Grippers bolt to the last piece of a robot arm. It turns with the last joint and houses a small circuit board. Measure from the tool face, z toward the joint.

- Tool side: ISO 9409-1-50-4-M6, with 63 h8 spigot, 31.5 H7 recess, four M6 on a 50 mm circle and a 6 H7 pin hole.
- Joint side: an output flange, 59.99 mm across, seats at z 40. Its eight M3 threads start at z 47.7 and rise 10° inward, in four rows of two, 14 mm apart, at 67.5° from the pin hole and every 90° on. Its 3 mm dowel is at 11.25°, 26.8 mm from the axis.
- The joint's housing, 78 mm across, begins at z 52.8 and must not be touched.
- A rubber band 10 mm wide and 1.5 mm thick will cover the screws, flush at 76 mm.
- Board: 45 mm across, on two 6 mm pillars with M3 studs, 37 mm apart.
- An M8 panel socket and an M3 earth screw, both reached from outside.
- Peak torque 28 N m; IP54; frequent tool changes.
- 500 a year.

The tool face is standard, so the freedom lies behind it. The part is turned from 6061-T6 bar and left unpainted, because tools are often changed on its face.

The barrel is 76 mm across from z 6.5 to 42, and a 10 mm lip follows that takes the joint's flange. The lip ends at z 52, 0.8 mm short of the housing. It is 73 mm across, so the band lies flush. Slanted holes with counterbores let the M3 screws draw the flange onto its seat.

Inside, a 47 mm room gives the board 1 mm all round. Its floor is at z 14. That leaves 4 mm behind the recess, and enough metal for M6 threads 9 mm deep without breaking through. The pillars' threads go into the same floor, outside the recess.

The barrel's thick wall, 14.5 mm, takes the socket's M8 thread at z 31. The earth screw sits opposite at z 37.5, its head in a shallow spot face.

The part in build123d (millimetres):

```python
"""Tool flange."""

from collections import namedtuple
from dataclasses import dataclass
from math import sqrt
from build123d import *

PITCH = {2: 0.4, 3: 0.5, 4: 0.7, 5: 0.8, 6: 1, 8: 1, 20: 1.5}
COUNTERSINK = {3: 6.8}  # for ISO 10642 heads
LEAD = 0.5  # lead-in chamfer
BAND_WIDTH = 10
BAND_WALL = 1.5
RUN_GAP = 0.8  # between a housing and the next link's lip and band
LIP_LENGTH, SOCKET_DEPTH = BAND_WIDTH, 2  # coupling under the band
RADIAL_Z, RADIAL_SLANT = 4.6, 10  # its screws climb toward the joint, so that they draw the flange onto the socket's floor
ROWS, ROW_PITCH, HEAD_SUNK = 4, 14, 0.3  # they stand side by side in rows, each drilled and driven from one direction
DOWEL_D, DOWEL_LENGTH, DOWEL_SUNK, DOWEL_ANGLE = 3, 8, 5, 360 / 32
SLIDE_THICK = 2
SPRING_ROOM = 1.5
RING_HEIGHT = 5.5
ROOF = 6
BOARD_THICK = 1.6
BOARD_GAP = 3
STUD = 6
HEAD_DEPTH = 8
GASKET_FITTED = 2.1


@dataclass(eq=False)
class JointSize:
    """One size of joint. Its z runs along the axis toward the cap, x toward the side port, from where the two axes cross."""
    name: str
    r: float  # barrel
    out: float  # to the output end
    port: float  # to the side port's face
    port_r: float
    wall: float
    rim: float  # the slanted rim, on the axis
    relief_r: float  # the arched relief on each flank
    relief_top: float
    relief_depth: float
    top: float  # of the cap
    cap_wall: float
    cap_edge: float
    bead: float  # height of the bead round the cap's rim
    bead_out: float
    rib_pitch: float
    ribs: int
    groove: tuple  # width and depth between the ribs
    panel: tuple  # plain field amid the ribs
    pillar: float  # half the square of the cap screws
    screw: int  # thread of gear and coupling
    count: int  # screws of output flange and coupling
    gear_count: int
    screw_lengths: tuple  # gear, output flange, coupling, brake
    spigot_r: float
    throat_r: float
    throat: float
    dowel_r: float
    gear_r: float
    gear_circle: float
    race_r: float
    race_h: float
    spline_r: float
    spline_circle: float
    spline_h: float
    flex_r: float
    flex_h: float
    pilot_r: float
    cord: float
    plate: float
    bulkhead: float
    stator_r: float
    rotor_r: float
    stack: float
    coil: float
    slots: int
    poles: int
    sleeve_r: float
    boss_r: float
    bearing: tuple  # bore radius, outer radius, width
    spring: tuple  # wave washer: inner radius, outer radius, strip, free height, newtons when fitted
    tube_bearing: tuple
    seat_r: float
    seal: tuple  # shaft radius, outer radius, width
    shaft_bore_r: float
    tube_r: float
    tube_wall: float
    tube_press: float  # its radius over that of its seat in the output flange
    brake_r: float
    brake_h: float
    ring_r: float
    cap_pillar: float
    deck_r: float  # brake plate, bracket and board
    deck_flat: float
    bridge: float  # y of the board's row of transistors
    pad: tuple  # the gap pad under it

    def __post_init__(self):
        self.end = RUN_GAP - self.out
        self.coupling = -self.out - BAND_WIDTH
        self.flange_face = self.coupling - SOCKET_DEPTH
        self.front_bearing = -self.out - 0.5 - self.bearing[2]
        self.race = -self.out + self.spline_h
        self.flex = self.race + 1 + self.race_h
        self.adapter = self.flex + self.flex_h
        self.floor = self.adapter + self.plate
        self.well = self.floor + self.bulkhead
        self.stack_start = self.floor + self.plate + 1 + self.coil
        self.stack_end = self.stack_start + self.stack
        self.sleeve = self.stack_end + self.coil + 4
        self.rear_bearing = self.stack_end + 1
        self.spring_seat = self.rear_bearing + self.bearing[2] + SPRING_ROOM
        self.brake = self.sleeve + self.plate - 1
        self.plate_top = self.brake + 3.5
        self.plate_seat = self.sleeve + 2.3
        self.brake_top = self.brake + self.brake_h
        self.motor_ring = self.brake_top + 1
        self.output_ring = self.motor_ring + RING_HEIGHT + 1
        self.roof = self.output_ring + RING_HEIGHT + 1
        self.roof_top = self.roof + ROOF
        self.head_seat = self.roof + 2.8
        self.board = self.roof_top + BOARD_GAP
        self.pillar_top = self.board + BOARD_THICK + self.cap_pillar
        self.skirt_r = self.sleeve_r - 6.5
        self.tube_foot = self.front_bearing - 1
        self.tube_start = self.tube_foot - 8.5
        self.tube_seat_r = self.tube_bearing[0]
        self.tube_bore_r = self.tube_r - self.tube_wall
        self.bush_r = self.tube_bore_r + 1.5
        self.room_r = self.gear_r + 0.5
        self.rebate_r = self.room_r + 1.5
        self.lip_r = self.port_r - BAND_WALL
        self.slide = GASKET_FITTED - self.out
        self.rebate = self.slide + SLIDE_THICK
        self.neck_r = self.stator_r - 2
        self.brake_circle = self.brake_r - 3
        self.cam_flat = self.seat_r - 0.7
        self.brake_flat = self.bearing[0] - 0.9
        self.nose_r = self.bearing[0] - 0.5
        self.head_y = -self.ring_r - 0.5 - HEAD_DEPTH / 2


SMALL = JointSize(
    "Small", r=39, out=44, port=48, port_r=38, wall=3.5, rim=36, relief_r=42, relief_top=-22, relief_depth=0.6,
    top=68, cap_wall=2, cap_edge=3.5, bead=5, bead_out=0.7, rib_pitch=5, ribs=14, groove=(1.8, 0.6), panel=(20, 44), pillar=20,
    screw=3, count=8, gear_count=8, screw_lengths=(25, 20, 8, 16), spigot_r=30, throat_r=23.5, throat=9, dowel_r=26.8,
    gear_r=35, gear_circle=32, race_r=26.5, race_h=13, spline_r=25, spline_circle=22, spline_h=8, flex_r=18, flex_h=2.5, pilot_r=27, cord=1,
    plate=3, bulkhead=7, stator_r=25, rotor_r=15, stack=13, coil=3.5, slots=12, poles=10, sleeve_r=28.5, boss_r=3.5,
    bearing=(7.5, 12, 5), spring=(9.5, 11.5, 0.3, 1.9, 60), tube_bearing=(5, 9.5, 5), seat_r=8.5, seal=(10, 14, 4),
    shaft_bore_r=5.65, tube_r=5.25, tube_wall=1.25, tube_press=0.01,
    brake_r=19, brake_h=12, ring_r=11, cap_pillar=14, deck_r=32.5, deck_flat=28.5, bridge=16, pad=(32, 5))
TOOL_LENGTH, TOOL_STEP, TOOL_BEVEL = 42, 6.5, 1.5
ISO_SPIGOT_R, ISO_RECESS_R, ISO_RECESS_DEPTH, ISO_CIRCLE_R, ISO_PIN_D = 31.5, 15.75, 10, 25, 6
TOOL_EARTH_Z, TOOL_EARTH_SEAT = 37.5, 36.8
TOOL_FLOOR = 14
TOOL_PILLAR_R = 18.5
TOOL_SOCKET_Z = 31
TOOL_SOCKET_SEAT = 37
Holes = namedtuple("Holes", "kind d depth places")  # kind: drill, flat (counterbore), sink (for a countersunk screw), tap or ream; each place's z points out of the metal


def circle_of(r, count, z, start=0, down=False):
    """Places on a bolt circle, facing +z or -z."""
    return [Rot(0, 0, start + 360 * k / count) * Pos(r, 0, z) * Rot(180 * down, 0, 0) for k in range(count)]


def spokes(r, count, z, start=0):
    """Places round a barrel, facing outward."""
    return [Rot(0, 0, start + 360 * k / count) * Pos(r, 0, z) * Rot(0, 90, 0) for k in range(count)]


def coupling_places(j, lift=0):
    """The seats of a coupling's screws, or places so far out along their axes. The threads fall between the output flange's own screws."""
    in_row = j.count // ROWS
    across = [ROW_PITCH * (k - (in_row - 1) / 2) for k in range(in_row)]
    seat = Rot(0, 90 + RADIAL_SLANT, 0) * Pos(0, 0, lift - j.screw - HEAD_SUNK)
    return [row * Pos(sqrt(j.lip_r ** 2 - (abs(y) + head_d(j.screw) / 2) ** 2), y, RADIAL_Z) * seat for row in circle_of(0, ROWS, 0, 45 + 180 / j.count) for y in across]


def dowel_place(j, z, down=False):
    return circle_of(j.dowel_r, 1, z, DOWEL_ANGLE, down)


def clearance(thread):
    return {3: 3.4, 4: 4.5, 5: 5.5}[thread]


def head_d(thread):
    return 1.5 * thread + 1


def half_section(profile):
    """The face to revolve about z. A corner (r, z, c) has a chamfer c, or a radius -c."""
    with BuildSketch() as section:
        with BuildLine():
            Polyline([p[:2] for p in profile], close=True)
        make_face()
        for r, z, size in (p for p in profile if len(p) == 3):
            corner = section.vertices().sort_by_distance((r, z, 0))[0]
            if size > 0:
                chamfer(corner, size)
            else:
                fillet(corner, -size)
    return Plane.XZ * section.face()


def ring(inner, outer, z0, z1):
    return half_section([(inner, z0), (outer, z0), (outer, z1), (inner, z1)])


def hole_section(kind, d, depth):
    """A tapped or reamed hole is drilled deeper than it is finished, and ends in the drill's point."""
    if kind == "flat":
        return ring(0, d / 2, -depth, 0)
    if kind == "sink":
        r, rim_r = clearance(d) / 2, COUNTERSINK[d] / 2
        return half_section([(0, 1), (rim_r + 1, 1), (r, r - rim_r), (r, -depth), (0, -depth)])
    core, more = {"drill": (d, 0), "ream": (d - 0.2, 1), "tap": (d - PITCH.get(d, 0), 2 * PITCH.get(d, 0))}[kind]
    step = [(core / 2, -depth), (core / 2, -depth - more)] if more else []
    return half_section([(0, 0), (d / 2, 0), (d / 2, -depth), *step, (0, -depth - more - 0.3 * core)])


def cut_holes(table):
    """Cuts a table of Holes out of the part that is being built."""
    for kind, d, depth, places in table:
        tool = Solid.revolve(hole_section(kind, d, depth), 360, Axis.Z)
        add([at * tool for at in places], mode=Mode.SUBTRACT)


def socket_profile(j, z=0):
    """Lip and bore that take an output flange, from the band's edge inward."""
    return [(j.lip_r, z), (j.lip_r, z + LIP_LENGTH), (j.spigot_r, z + LIP_LENGTH, LEAD), (j.spigot_r, z - SOCKET_DEPTH)]


def socket_seats(j, at):
    """Counterbores and holes for a coupling's screws."""
    depth = 2 * j.screw + 1
    return [Holes("flat", head_d(j.screw) + 0.5, depth, [at * p for p in coupling_places(j, depth)]),
            Holes("drill", clearance(j.screw), j.screw + 2, [at * p for p in coupling_places(j)])]


def socket_holes(j, at):
    return [*socket_seats(j, at), Holes("ream", DOWEL_D + 0.1, DOWEL_LENGTH - DOWEL_SUNK + 0.5, [at * p for p in dowel_place(j, -SOCKET_DEPTH)])]


TOOL_PROFILE = [(0, ISO_RECESS_DEPTH), (ISO_RECESS_R, ISO_RECESS_DEPTH), (ISO_RECESS_R, 0, LEAD), (ISO_SPIGOT_R, 0, LEAD), (ISO_SPIGOT_R, TOOL_STEP),
                (SMALL.port_r, TOOL_STEP, TOOL_BEVEL), (SMALL.port_r, TOOL_LENGTH, 0.3), *socket_profile(SMALL, TOOL_LENGTH),
                (SMALL.throat_r, TOOL_LENGTH - SOCKET_DEPTH), (SMALL.throat_r, TOOL_FLOOR), (0, TOOL_FLOOR)]
TOOL_HOLES = [*socket_holes(SMALL, Pos(0, 0, TOOL_LENGTH)),
              Holes("tap", 6, 9, circle_of(ISO_CIRCLE_R, 4, 0, 45, down=True)),
              Holes("ream", ISO_PIN_D, 7, circle_of(ISO_CIRCLE_R, 1, 0, down=True)),
              Holes("tap", 3, STUD + 1, circle_of(TOOL_PILLAR_R, 2, TOOL_FLOOR, 90))]
TOOL_EARTH_HOLES = [Holes("flat", 6, SMALL.port_r - TOOL_EARTH_SEAT, spokes(SMALL.port_r, 1, TOOL_EARTH_Z, 180)), Holes("tap", 3, 6, spokes(TOOL_EARTH_SEAT, 1, TOOL_EARTH_Z, 180))]
TOOL_SOCKET_HOLES = [Holes("flat", 12, SMALL.port_r - TOOL_SOCKET_SEAT, spokes(SMALL.port_r, 1, TOOL_SOCKET_Z)),
                     Holes("tap", 8, 16, spokes(TOOL_SOCKET_SEAT, 1, TOOL_SOCKET_Z))]

with BuildPart() as part:
    revolve(half_section(TOOL_PROFILE), Axis.Z)
    cut_holes(TOOL_HOLES + TOOL_EARTH_HOLES + TOOL_SOCKET_HOLES)

result = part.part
```
